- Upright exhaust on the side of a toy truck's cab, for looks. One each side, 120,000 a year.
- Datum: centre of the lower hole in the cab's side, on the outer face. This hole is 6.4 × 3.6 mm, long side level.
- A second hole, 7.2 × 2.8 mm, lies 10.1 mm up, 0.9 mm forward and 3.8 mm further in. Both are turned 5°.
- The zinc wall is 1.3 mm thick. It leans in 1.5° at the lower hole and 11° at the upper one. Its inside can be reached during assembly.
- The foot stands in a groove of the wing. The groove's floor is 3.4 mm below the datum and rises rearward at 25°; its outer wall is 12.2 mm out. The stack lifts out of it when the cab tips.
- A child may pull outward at the top with 50 N.

Two oval pegs fit the two holes, and their shoulders follow the wall's two slopes. After fitting, their ends are melted into heads 2 mm wider than the pegs and 1.4 thick. That needs no screw and cannot work loose. A pull of 50 N on the pipe, 35.8 above the lower peg, puts 50 × 35.8 / 10.1 = 177 N on the upper one. Over its 16.8 mm² that is 11 MPa, which ABS bears.

The barrel is 10 across and 28 high, which leaves 0.9 to the groove's outer wall. Its foot is mitred. A pipe of 6.4 rises from it and bends outward.

Front and rear are alike, so one mould serves both sides. The mould parts through the pegs. One slide cores the barrel from below to a wall of about 1.5, and another opens the pipe's mouth. Three cross holes, dimples and ring seams are moulded in.

The model, in FreeCAD:

```python
"""Exhaust stack, drawn as fitted, with its pegs staked; the mould makes stack(False), whose pegs are still straight.

The origin is the middle of the barrel's foot, x points outward from the cab, and z runs up the barrel, which leans 5 degrees forward.
The brief's datum lies at x = -6.3, y = 0, z = -0.8.
"""

import math
import FreeCAD as App
import Part
from FreeCAD import Vector

ZINC_WALL = 1.3
DRAFT = 1.0
LINE_DEPTH = 0.35
DOT_D = 1.7
CAB_HALF = 30
CAB_SEAM = 78
CABIN_SIDE = [(26.2, -8, 104), (27.4, 25, 104), (23.4, 0, 119.5)]
STACK_AT, STACK_LEAN, STACK_MITRE = (35.8, 1, 98.8), 5, 3
STACK_D, STACK_H, PIPE_D, PIPE_TIP, PIPE_BEND = 10, 28, 6.4, (9.6, 35), 3.8
STACK_HOLES, STACK_HOLE_D, STACK_DIMPLES, PIPE_SEAMS = (4.8, 12.8, 20.8), 3.2, (8.8, 24.6), (0, 0.5, 1)  # the seams lie at these shares of the bend
STACK_PEGS = [(-0.8, (7.4, 4.4), (6.2, 3.4)), (9.3, (8, 3.4), (7, 2.6))]  # height; section outside the cab, and through its wall
STAKE_HEAD = (2, 1.4)  # how much wider a peg's staked head is, and how thick


def outline(points):
    """A face in the xz plane, from its (x, z) corners."""
    corners = [Vector(x, 0, z) for x, z in points]
    return Part.Face(Part.makePolygon(corners + corners[:1]))


def oval(z, size, grow=0):
    """A peg's section, long in y, where the peg starts in the barrel's wall."""
    long, wide = (v + grow for v in size)
    x, y, r = -STACK_D / 2 + 1.5, (long - wide) / 2, wide / 2
    a, b = Vector(x, -y, z + r), Vector(x, y, z + r)
    c, d = Vector(x, y, z - r), Vector(x, -y, z - r)
    return Part.Face(Part.Wire([
        Part.LineSegment(a, b).toShape(),
        Part.Arc(b, Vector(x, y + r, z), c).toShape(),
        Part.LineSegment(c, d).toShape(),
        Part.Arc(d, Vector(x, -y - r, z), a).toShape(),
    ]))


def slope(degrees):
    return math.tan(math.radians(degrees))


def outside_of(point, normal):
    """A block that fills the space on the normal's side of a plane."""
    block = Part.makeBox(100, 100, 100, Vector(-50, -50, 0))
    block.Placement = App.Placement(point, App.Rotation(Vector(0, 0, 1), normal))
    return block


def stack_place():
    return App.Placement(Vector(*STACK_AT), App.Rotation(Vector(1, 0, 0), STACK_LEAN))


def stack_bores():
    height = PIPE_TIP[1]
    wide = STACK_D / 2 - 1.5
    profile = outline([(0, -20), (wide + 0.2, -20), (wide, 0), (wide - 0.3, STACK_H - 2), (1.6, STACK_H - 1.5), (1.5, height - 3), (0, height - 3)])
    length = 30 - 2.5
    return [
        profile.revolve(Vector(0, 0, 0), Vector(0, 0, 1), 360),
        Part.makeCone(1.5, 1.5 + length * slope(DRAFT), length, Vector(2.5, 0, height), Vector(1, 0, 0)),
    ]


def peg_walls():
    """The cab's outer face at each peg, in the stack's frame."""
    a, b, c = (Vector(*corner) for corner in CABIN_SIDE)
    bonnet_side = (Vector(CAB_HALF, 0, CAB_SEAM), Vector(1, 0, slope(1.5)))
    cabin_side = (a, (b - a).cross(c - a))
    to_stack = stack_place().inverse()
    walls = []
    for (z, _, _), (point, normal) in zip(STACK_PEGS, (bonnet_side, cabin_side)):
        point = to_stack.multVec(point)
        normal = to_stack.Rotation.multVec(normal)
        x = (normal.dot(point) - normal.z * z) / normal.x
        flat = Vector(normal.x, 0, normal.z)
        flat.normalize()
        walls.append((Vector(x, 0, z), flat))
    return walls


def stack(staked):
    """Its two pegs stand on the cab's wall by their shoulders, and are heat-staked inside it."""
    reach, height = PIPE_TIP
    spread, thick = STAKE_HEAD

    barrel = Part.makeCylinder(STACK_D / 2, STACK_H)
    barrel = barrel.makeFillet(1, [e for e in barrel.Edges if e.CenterOfMass.z > STACK_H - 0.1])

    def on_bend(share):
        angle = math.radians(90 * share)
        return Vector(PIPE_BEND * (1 - math.cos(angle)), 0, height - PIPE_BEND * (1 - math.sin(angle)))

    path = Part.Wire([
        Part.LineSegment(Vector(0, 0, STACK_H - 1), on_bend(0)).toShape(),
        Part.Arc(on_bend(0), on_bend(0.5), on_bend(1)).toShape(),
        Part.LineSegment(on_bend(1), Vector(reach, 0, height)).toShape(),
    ])
    section = Part.Wire([Part.makeCircle(PIPE_D / 2, Vector(0, 0, STACK_H - 1), Vector(0, 0, 1))])
    pipe = path.makePipeShell([section], True, False)
    part = barrel.fuse(pipe).removeSplitter()

    seams = []
    for share in PIPE_SEAMS:
        angle = math.radians(90 * share)
        seams.append(Part.makeTorus(PIPE_D / 2 + 0.05, 0.25, on_bend(share), Vector(math.sin(angle), 0, math.cos(angle))))
    part = part.cut(seams)

    dimples = [
        Part.makeCylinder((DOT_D + 0.3) / 2, STACK_D / 2 + LINE_DEPTH, Vector(0, side * (STACK_D / 2 - LINE_DEPTH), z), Vector(0, side, 0))
        for z in STACK_DIMPLES for side in (-1, 1)
    ]
    part = part.cut(dimples)

    mitre = outline([(0.5, 0), (STACK_D / 2 + 0.5, STACK_MITRE), (STACK_D / 2 + 0.5, 0)])
    mitre.translate(Vector(0, -STACK_D, 0))
    part = part.cut(mitre.extrude(Vector(0, 2 * STACK_D, 0)))

    for (z, outside, through), (point, normal) in zip(STACK_PEGS, peg_walls()):
        def bar(face, offset):
            length = 30 - STACK_D / 2 + 1.5
            return face.extrude(Vector(-length, 0, 0)).common(outside_of(point + normal * offset, normal))

        inner = -ZINC_WALL - 0.1
        shank, head = oval(z, through), oval(z, through, spread)
        pegs = [
            bar(oval(z, outside), 0.1),
            bar(shank, inner - thick * (1 if staked else head.Area / shank.Area)),
        ]
        if staked:
            pegs.append(bar(head, inner - thick).cut(outside_of(point + normal * inner, normal)))
        part = part.multiFuse(pegs).removeSplitter()

    holes = [Part.makeCylinder(STACK_HOLE_D / 2, 16, Vector(0, -8, z), Vector(0, 1, 0)) for z in STACK_HOLES]
    return part.cut(stack_bores() + holes).removeSplitter()


result = stack(True)
Part.show(result)
```
